At the bottom of a male plug's shroud, this piece holds three brass blades on their centres and insulates them at 250 V. Take the centre of the shroud's floor as datum. The blades are 6 x 2 mm and nickel-plated, and the plating must stay whole. Two stand 6.5 mm to each side and 4 mm up, and earth stands on the centreline 4 mm down. Each has a shoulder, 8 mm wide and 2 mm thick, that lies from 1 to 3 mm behind the floor. Any blade may be pushed or pulled with 98 N. A soft PVC body is moulded round the piece afterwards, with a shroud 29.2 x 21.2 mm inside and 32.4 x 24.4 mm outside. 200,000 are needed a year.

A shoulder stands out 1 mm on each side of its blade, so 98 N bears on 2 x 1 x 2 = 4 mm², or 25 MPa. That calls for a stiff plastic, and live blades call for a flame-retardant one: PBT-GF30 V0.

I mould it round the blades. Pressing them in would scrape the nickel, and the shoulders could not be buried. At 4 mm thick, the piece has 1 mm of plastic in front of each shoulder and 1 mm behind.

The front face is flat, so the tool that later forms the shroud can seal on it. It is 23 x 14 mm and 1.5 mm deep. Behind it the piece widens to 26 x 17 mm, and the PVC closes over this lip, so the blades can't draw the carrier out of the plug.

CAD program (CadQuery, mm):

```python
"""Blade carrier. Moulded round the three blades.

Z runs backward from the shroud's mouth, so the centre of its floor is at (0, 0, 19). Y is up.
"""

import cadquery as cq

MOUTH_L = 19
POLE_PITCH, EARTH_OFF = 13, 8
POLES = [(POLE_PITCH / 2, EARTH_OFF / 2), (-POLE_PITCH / 2, EARTH_OFF / 2), (0, -EARTH_OFF / 2)]
BLADE_W = 6
BLADE_T = 2
CARRIER_W, CARRIER_H, CARRIER_T, LIP_STEP = 26, 17, 4, 1.5
SHOULDER_W, SHOULDER_L = 8, 2
SHOULDER_Z = (CARRIER_T - SHOULDER_L) / 2
SEATS = [(-x, y) for x, y in POLES]  # the mirror image of the female connector's poles, so that line meets line


def level(z):
    return cq.Workplane("XY", origin=(0, 0, z))


def carrier_outside():
    floor = (  # the shroud's floor
        level(MOUTH_L)
        .rect(CARRIER_W - 2 * LIP_STEP, CARRIER_H - 2 * LIP_STEP)
        .extrude(LIP_STEP)
        .edges("|Z")
        .fillet(1.5)
    )
    lip = (  # a lip for the PVC to close over
        level(MOUTH_L + LIP_STEP)
        .rect(CARRIER_W, CARRIER_H)
        .extrude(CARRIER_T - LIP_STEP)
        .edges("|Z")
        .fillet(2)
    )
    return floor.union(lip)


blades = level(MOUTH_L).pushPoints(SEATS).rect(BLADE_W, BLADE_T).extrude(CARRIER_T)
shoulders = (  # a shoulder, buried in the carrier, takes push and pull
    level(MOUTH_L + SHOULDER_Z).pushPoints(SEATS).rect(SHOULDER_W, BLADE_T).extrude(SHOULDER_L)
)

result = carrier_outside().cut(blades.union(shoulders))
```
